A gas strut lifts the cargo door of a van, and its ball stud needs a mount on the door's inner face.

Datum: the middle of a flat pad on the door; x toward the opening's edge, y out of the pad, z along the door.

- Pad: aluminium tube, 50 mm wide and 240 mm long, with a 2 mm wall and pilot holes for 4.8 mm tapping screws at z ±48
- Ball's centre: x 14, y 40, z 0
- Stud: M8 along x; its thread starts 11 mm beyond the ball's centre, toward the opening's edge, and is 8 mm long
- Nothing may pass x 35, where the door frame begins
- Strut force: 350 N extended, about 450 N compressed, turning in the y-z plane as the door moves
- Strut's tube: 22 mm across, in line with the ball's centre and starting 20 mm from it; it lies along the door when the door is shut
- Outdoors when the door is open
- 3,000 a year

The stud's thread is 8 mm long and lies between x 25 and 33. An upright leg of 8 mm steel in exactly that place takes the whole thread and stays 2 mm short of the door frame. So the bracket is one laser-cut piece of 8 mm S235 with a single bend, 12 mm inside radius, and a tapped M8 hole.

The pad's thin aluminium wall is the weak partner. Pushing along the door, 450 N at 40 mm height tips the foot with 18 N m. I make the foot 124 mm long, so the far screw works at 110 mm from the tipping edge and pulls only about 165 N.

The leg is 36 mm wide and narrows to 16 mm at its tip. The strut's force runs parallel to the leg, 15 mm beside its middle, so it mostly loads the plate edgewise, where it is stiffest. It is powder coated before fitting.

The strut's tube sets that width. The leg's face is 11 mm from the ball's centre, and the tube's radius is 11 mm too, so with the door shut a leg that tapered from the foot's full length to a 49 mm tip would rub on the tube from 20 to about 45 mm from the ball. I keep the tip within 18 mm of the ball's centre, which ends it 2 mm short of the tube, also when the tube swings over it as the door opens. The foot's ends stop before the bend: metal beside the leg that is low enough to pass under the tube would stand only about 30 mm high, and a press brake needs about 45 mm to bend 8 mm plate.

450 N at 15 mm beside the leg's middle bends it by less than 25 MPa. With the door shut, 450 N at 36 mm above the foot's middle twists the bend by about 25 MPa, under a fifth of what S235 bears in shear.

CAD program (CadQuery, mm):

```python
"""Strut bracket. About the middle of its pad's face; the ball stud goes into the upright leg."""

import cadquery as cq

BOND = 0.1
DOOR_SHEET = 2
DOOR_TUBE = (25, 2)
DOOR_T = DOOR_SHEET + BOND + DOOR_TUBE[0]
PAD_INSET = 35
PAD_HOLES = 96
STRUT_BRACKET_T = 8
STRUT_INSET = 21
STRUT_RISE = 67
FAR = 100
BEND_RADIUS = 12

leg = PAD_INSET - STRUT_INSET + 11 + STRUT_BRACKET_T
ball = STRUT_RISE - DOOR_T
top = ball + 16
outer = BEND_RADIUS + STRUT_BRACKET_T

section = (
    cq.Workplane("XY")
    .moveTo(-16, 0)
    .lineTo(leg - outer, 0)
    .tangentArcPoint((leg, outer), relative=False)
    .lineTo(leg, top)
    .lineTo(leg - STRUT_BRACKET_T, top)
    .lineTo(leg - STRUT_BRACKET_T, outer)
    .tangentArcPoint((leg - outer, STRUT_BRACKET_T), relative=False)
    .lineTo(-16, STRUT_BRACKET_T)
    .close()
    .extrude(FAR, both=True)
)
taper = (
    cq.Workplane("YZ")
    .polyline([(-1, -62), (24, -62), (24, -28), (64, -3), (64, 3), (24, 28), (24, 62), (-1, 62)])
    .close()
    .extrude(FAR, both=True)
)  # keeps the tip within 18 of the ball's centre, clear of the strut's tube
corner = (
    cq.Workplane("XZ")
    .polyline([(11, 18), (40, 18), (40, 70), (11, 70)])
    .close()
    .extrude(FAR, both=True)
    .edges("|Y").edges("<X").edges("<Z")
    .fillet(2)
)  # the foot's ends stop before the bend

result = (
    section.intersect(taper)
    .cut(corner)
    .cut(corner.mirror("XY"))
    .faces("<Y").workplane(origin=(0, 0, 0))
    .pushPoints([(0, -PAD_HOLES / 2), (0, PAD_HOLES / 2)])
    .hole(5.5)
    .faces(">X").workplane(origin=(0, ball, 0))
    .hole(8)
)
```
